- Takes a robot wrist's whole pitch torque, 7.4 N m steady, from gear wheel to fork head. Datum: pivot at the origin, y along the link, z outward from the fork's middle.
- Wheel: pocket Ø41.6; web 1.6 thick, outer face at z 24, with eight Ø8 holes on radius 16; four M3 threads on radius 7, z 15 to 18.5; rim up to z 32.4.
- Fixed ear: shroud of radius 24.9 and a boss Ø16.8, at (-12.5, -22.5) when the link stands straight, both up to z 34.6. Swing ±90°.
- Head: face at z 28.6; pocket 10.2 x 20.2 x 4.6 at y 69.6; M3 threads at (±9, 65) and (0, 55.5).
- Cover on the outer face: oval of radius 17 on 60 mm centres; skirt 3 deep, 1.6 thick, with a gap 6 wide at each end of the oval; barbs 0.7, 20 long at mid-length, 1.6 below the face.
- 100 a year.

The torque enters at the wheel and leaves at the head, so both ends need a positive hold, with screws only to clamp.

The link is a PLA oval, 110 x 50 x 9, printed with its outer face on the bed. At the pivot a cross reaches into the wheel's pocket and ends in four pegs. Each carries 7.4 / (4 x 0.016) = 116 N, which is 116 / (7.9 x 1.6) = 9 MPa against the steel web. The pegs are milled to Ø7.9, for 0.1 of play in the Ø8 holes. Four M3 screws, with sunk heads, draw the wheel on.

Around the cross the inner face is relieved to z 35.0, which clears the shroud by 0.4. The relief continues where the boss arrives at the end of the swing.

At the head a key 10 x 20 x 4.4 enters the pocket, beside three screws. The outer face has a groove for the cover's skirt, undercut at mid-length for its barbs, and a pocket to save mass.

The model, in FreeCAD:

```python
"""Far oval link."""

import FreeCAD as App
import Part
from FreeCAD import Vector
from math import cos, radians, sin, sqrt

PLAY = 0.2  # a side, where printed pieces push together
LEAD = 0.4  # lead-in of seats, pockets and spigots
SKIN = 2.4
M3_HOLE = 3.4
M3_COUNTERBORE = 6.5
SERVO_NOSE = 10.1
SERVO_TAIL = 35.1
HORN_R = 7
EAR_R = 25
MODULE = 0.5
SHIFT = 0.35
PINION_TEETH = 11
WHEEL_TEETH = 92
PINION_X = (SERVO_TAIL - SERVO_NOSE) / 2
PINION_Z = -sqrt((MODULE * (PINION_TEETH + WHEEL_TEETH) / 2) ** 2 - PINION_X ** 2)
CAGE_D = 12
CAGE_L = 21.6
WHEEL_RIM = 1.4
WHEEL_POCKET = MODULE * (WHEEL_TEETH - 2.5 - 2 * SHIFT) - 2 * WHEEL_RIM
WHEEL_FLOOR = 24
WHEEL_BOSS = 20
HUB_SCREW_SEAT = 35.5
PEG_HOLE = 8
PEG_R = 16
PEG_L = 2.2
PEG_D = PEG_HOLE - PLAY / 2
SHROUD_R = 24.9
SHROUD_GAP = 0.4
RELIEF_END = 10
PART_Y = 13  # where the pinion's cage starts
SHROUD_Y = PART_Y + CAGE_L
OVAL_PITCH, OVAL_IN, OVAL_OUT = 60, 31, 40
OVAL_SCREWS = [(-9, 65), (9, 65), (0, 55.5)]
OVAL_SPOT = 1.6
OVAL_POCKET = 24
OVAL_POCKET_END = 49.5
FAR_POCKET = 27.5
COVER_NOTCH = 6
KEY_W, KEY_L, KEY_H, KEY_Z = 10, 20, 4.4, 69.6
COVER_R = 17
COVER_WALL = 1.6
COVER_SKIRT = 3
BARB = 0.7
BARB_L = 20
BARB_Z = 1.4
HEAD_OUT = 28.6
CENTRE = [(0, 0)]


def circle_of(radius, count, first=0):
    return [(radius * cos(radians(first + k * 360 / count)), radius * sin(radians(first + k * 360 / count))) for k in range(count)]


def boss(d, a, b, at=CENTRE, lead=0):
    """Round bosses from a to their tips at b."""
    way = Vector(0, 0, 1 if b > a else -1)
    length = abs(b - a) - lead
    solids = []
    for x, y in at:
        base = Vector(x, y, a)
        solids.append(Part.makeCylinder(d / 2, length, base, way))
        if lead:
            solids.append(Part.makeCone(d / 2, d / 2 - lead, lead, base + way * length, way))
    return solids


def hole(d, a, b, at=CENTRE):
    """Round holes from their mouths at a to b."""
    return [Part.makeCylinder(d / 2, abs(b - a), Vector(x, y, min(a, b))) for x, y in at]


def block(xs, ys, zs):
    return Part.makeBox(*(abs(b - a) for a, b in (xs, ys, zs)), Vector(min(xs), min(ys), min(zs)))


def rounded_block(xs, ys, zs, radius):
    """A block with its upright edges rounded."""
    box = block(xs, ys, zs)
    upright = [e for e in box.Edges if e.BoundBox.XLength < 0.01 and e.BoundBox.YLength < 0.01]
    return box.makeFillet(radius, upright)


def slot(start, end, radius, a, b):
    """A slot round the line from start to end, from height a to b."""
    low = min(a, b)
    p, q = Vector(*start, low), Vector(*end, low)
    way = (q - p).normalize() * radius
    side = Vector(-way.y, way.x, 0)
    outline = [
        Part.LineSegment(p - side, q - side),
        Part.Arc(q - side, q + way, q + side),
        Part.LineSegment(q + side, p + side),
        Part.Arc(p + side, p - way, p - side),
    ]
    face = Part.Face(Part.Wire([c.toShape() for c in outline]))
    return face.extrude(Vector(0, 0, abs(b - a)))


def screw_holes(top, seat, end, at, head=M3_COUNTERBORE, shank=M3_HOLE):
    return hole(head, top, seat, at) + hole(shank, seat, end, at)


def oval(radius, a, b):
    return slot((0, 0), (0, OVAL_PITCH), radius, a, b)


def oval_link(pocket_start):
    """Drawn flat: y along the link, z out from the fork's middle."""
    groove = OVAL_OUT - COVER_SKIRT - PLAY
    body = oval(EAR_R, OVAL_IN, OVAL_OUT)
    body = body.fuse(boss(2 * EAR_R - 1, OVAL_IN, HEAD_OUT, [(0, OVAL_PITCH)]))
    key = block((-KEY_W / 2, KEY_W / 2), (KEY_Z - KEY_L / 2, KEY_Z + KEY_L / 2), (HEAD_OUT - KEY_H, HEAD_OUT))
    key = key.makeChamfer(LEAD, [e for e in key.Edges if e.CenterOfMass.z < HEAD_OUT - KEY_H + 0.01])
    body = body.fuse(key).removeSplitter()
    # for the two halves of the cover's skirt
    grooves = oval(COVER_R + PLAY / 2, groove, OVAL_OUT)
    grooves = grooves.cut(oval(COVER_R - COVER_WALL - BARB - PLAY, groove, OVAL_OUT))
    notch = COVER_NOTCH / 2 - PLAY
    grooves = grooves.cut(block((-notch, notch), (-2 * OVAL_PITCH, 2 * OVAL_PITCH), (groove, OVAL_OUT)))
    body = body.cut(grooves)
    # under the cover
    pocket = rounded_block((-OVAL_POCKET / 2, OVAL_POCKET / 2), (pocket_start, OVAL_POCKET_END), (OVAL_IN + SKIN, OVAL_OUT), 4)
    body = body.cut(pocket)
    for side in (-1, 1):  # undercuts for the cover's barbs
        body = body.cut(block((side * COVER_R, side * (COVER_R + BARB + PLAY)), ((OVAL_PITCH - BARB_L) / 2 - 1, (OVAL_PITCH + BARB_L) / 2 + 1), (groove, OVAL_OUT - BARB_Z)))
    body = body.cut(screw_holes(OVAL_OUT, OVAL_OUT - OVAL_SPOT, HEAD_OUT, OVAL_SCREWS))
    return body.removeSplitter()


reach = CAGE_D / 2 + SKIN + SHROUD_GAP
link = oval_link(FAR_POCKET)

# for the wheel's rim and shroud, and for the pinion's boss at the end of the swing
relief_zs = (OVAL_IN, SHROUD_Y + SHROUD_GAP)
relief = Part.makeCylinder(SHROUD_R + SHROUD_GAP, relief_zs[1] - relief_zs[0], Vector(0, 0, OVAL_IN))
relief = relief.fuse([
    block((-2 * EAR_R, 2 * EAR_R), (-RELIEF_END, RELIEF_END), relief_zs),
    rounded_block((PINION_Z - reach, PINION_Z + reach), (-reach, PINION_X + reach), relief_zs, reach - 1),
])
relief = relief.cut(hole(WHEEL_POCKET - 2 * SHROUD_GAP, *relief_zs))
link = link.cut(relief).removeSplitter()

# the screws draw the wheel onto it
cross = Part.makeCylinder(WHEEL_BOSS / 2, OVAL_IN - WHEEL_FLOOR, Vector(0, 0, WHEEL_FLOOR))
cross = cross.fuse([
    slot((-PEG_R, 0), (PEG_R, 0), (PEG_HOLE + LEAD) / 2, OVAL_IN, WHEEL_FLOOR),
    slot((0, -PEG_R), (0, PEG_R), (PEG_HOLE + LEAD) / 2, OVAL_IN, WHEEL_FLOOR),
]).removeSplitter()
link = link.fuse(cross).removeSplitter()
link = link.fuse(boss(PEG_D, WHEEL_FLOOR, WHEEL_FLOOR - PEG_L, circle_of(PEG_R, 4), lead=LEAD))
link = link.cut(screw_holes(OVAL_OUT, HUB_SCREW_SEAT, WHEEL_FLOOR, circle_of(HORN_R, 4)))

result = link.removeSplitter()
Part.show(result)
```
